A twist of a lopper's grip must lock its outer tube at any length, and this ring does the wedging. It turns on a fixed 7 mm steel pin that stands 0.8 mm off the inner tube's axis, with 12 mm between the base's flange and the pin's head.

Around it is the outer tube's plain 24.4 mm bore. The ring has to turn with that tube before it is tight, yet let it slide when released. At release the tubes must be concentric. A peg 3.5 mm across and 3 mm high stands on the flange, 7.6 mm from the pin's axis and 229° round from the direction of the offset; it must stop the ring 10° past the concentric position. Locked, the ring presses on the bore with 1 kN, and the tube bears on a fixed 24.1 mm guide sleeve on the far side of the flange. Water and some grit get in; 120,000 a year.

The ring needs one stiff side to wedge and one soft side to drag, in one moulding. Acetal is springy, turns well on steel and swells little.

Its bore is offset 0.8 mm, like the pin, so in one position the offsets cancel and the tube slides. Turned away from there, they push the ring against the tube. It bites when friction exceeds 0.8 / (12.2 − 3.5) = 0.09.

The stiff half is a shoe with seven 1.5 mm spokes from hub to rim, which carry the 1 kN without a thick lump of plastic. The other half is two thin arms with a 4 mm gap between them. Each has a pip that stands 0.4 mm outside the bore's radius, so the tube presses the arms in and drags the ring round.

One end spoke of the shoe meets the peg. The ring is 11.6 mm long, with 0.4 mm of end play, and drafted both ways from mid-length.

The model, in FreeCAD:

```python
"""Lock ring. A spoked shoe takes the wedge's force."""

import math
import FreeCAD as App
import Part
from FreeCAD import Vector

OUTER_D = 26
OUTER_WALL = 0.8
OUTER_BORE = OUTER_D - 2 * OUTER_WALL
DRAFT = 0.6
CAM_D = 7
CAM_L = 12
CAM_OFFSET, CAM_PLAY = 0.8, 0.2  # the throw takes up the play of the widest tube on the smallest mouldings
RING_L, RING_D, RING_WALL, RING_SPOKES, SHOE_ANGLE = CAM_L - 0.4, OUTER_BORE - 0.2, 1.5, 7, 110
ARM_GAP, PIP_R, PIP_ANGLE, ARM_SPRING = 4, 2, 160, 0.4  # the pips stand this much over size; the tube closes the arms


def turn(angle):
    return App.Placement(Vector(0, 0, 0), App.Rotation(Vector(0, 0, 1), angle))


def shift(x, y=0):
    return App.Placement(Vector(x, y, 0), App.Rotation())


def disc(place, radius):
    shape = Part.makeCylinder(radius, 1)
    shape.Placement = place
    return shape


def bar(place, width):
    shape = Part.makeBox(OUTER_D, width, 1)
    shape.Placement = place * shift(0, -width / 2)
    return shape


rim = turn(SHOE_ANGLE) * shift((OUTER_BORE - RING_D) / 2)
gap = rim * turn(180)
pin = shift(CAM_OFFSET) * turn(SHOE_ANGLE)
flare = RING_L / 2 * math.tan(math.radians(DRAFT))

cone = Part.makeCone(RING_D / 2, RING_D / 2 - flare, RING_L / 2)
cone.Placement = gap  # the seam falls in the gap
cone = cone.makeChamfer(0.4, [e for e in cone.Edges if e.BoundBox.ZMin > RING_L / 4])

pip_x = OUTER_BORE / 2 + ARM_SPRING - PIP_R
pips = []
for side in (1, -1):
    pip = Part.makeSphere(PIP_R)
    pip.Placement = turn(SHOE_ANGLE + side * PIP_ANGLE) * shift(pip_x) * turn(180)
    pips.append(pip)

ring = cone.fuse(cone.mirror(Vector(0, 0, 0), Vector(0, 0, 1))).fuse(pips)


def outlines(grow):
    """Outlines of the pockets, grown by this much all round."""
    room = disc(gap, RING_D / 2 - RING_WALL + grow).fuse(bar(gap, ARM_GAP + 2 * grow)).removeSplitter()
    hub = disc(pin, (CAM_D + CAM_PLAY) / 2 + RING_WALL - grow)
    spokes = [
        bar(pin * turn(-90 + i * 180 / (RING_SPOKES - 1)), RING_WALL - 2 * grow)
        for i in range(RING_SPOKES)
    ]
    mouth = gap.multVec(Vector(RING_D / 2 - RING_WALL, 0, 0))

    wires = []
    for pocket in sorted(room.cut([hub] + spokes).Solids, key=lambda s: s.CenterOfMass.x):
        # inner corners widen with the draft, the two at the arm tips tighten
        corners = [
            e for e in pocket.Edges
            if e.BoundBox.ZLength > 0.5 and e.CenterOfMass.distanceToPoint(mouth) > ARM_GAP
        ]
        pocket = pocket.makeFillet(0.4 + grow, corners)
        tips = [
            e for e in pocket.Edges
            if e.BoundBox.ZLength > 0.5 and e.CenterOfMass.distanceToPoint(mouth) < ARM_GAP
        ]
        if tips:
            pocket = pocket.makeFillet(0.4 - grow, tips)
        floor = [f for f in pocket.Faces if f.BoundBox.ZMax < 0.5][0]
        wires.append(floor.OuterWire)
    return wires


pockets = [
    Part.makeLoft([low, high.translated(Vector(0, 0, RING_L / 2))], True, True)
    for low, high in zip(outlines(0), outlines(flare))
]

bore = Part.makeCylinder(
    (CAM_D + CAM_PLAY) / 2, 2 * RING_L, pin.multVec(Vector(-CAM_PLAY / 2, 0, -RING_L))
)

lower = [p.mirror(Vector(0, 0, 0), Vector(0, 0, 1)) for p in pockets]

result = ring.cut(pockets).cut(lower).cut(bore)
Part.show(result)
```
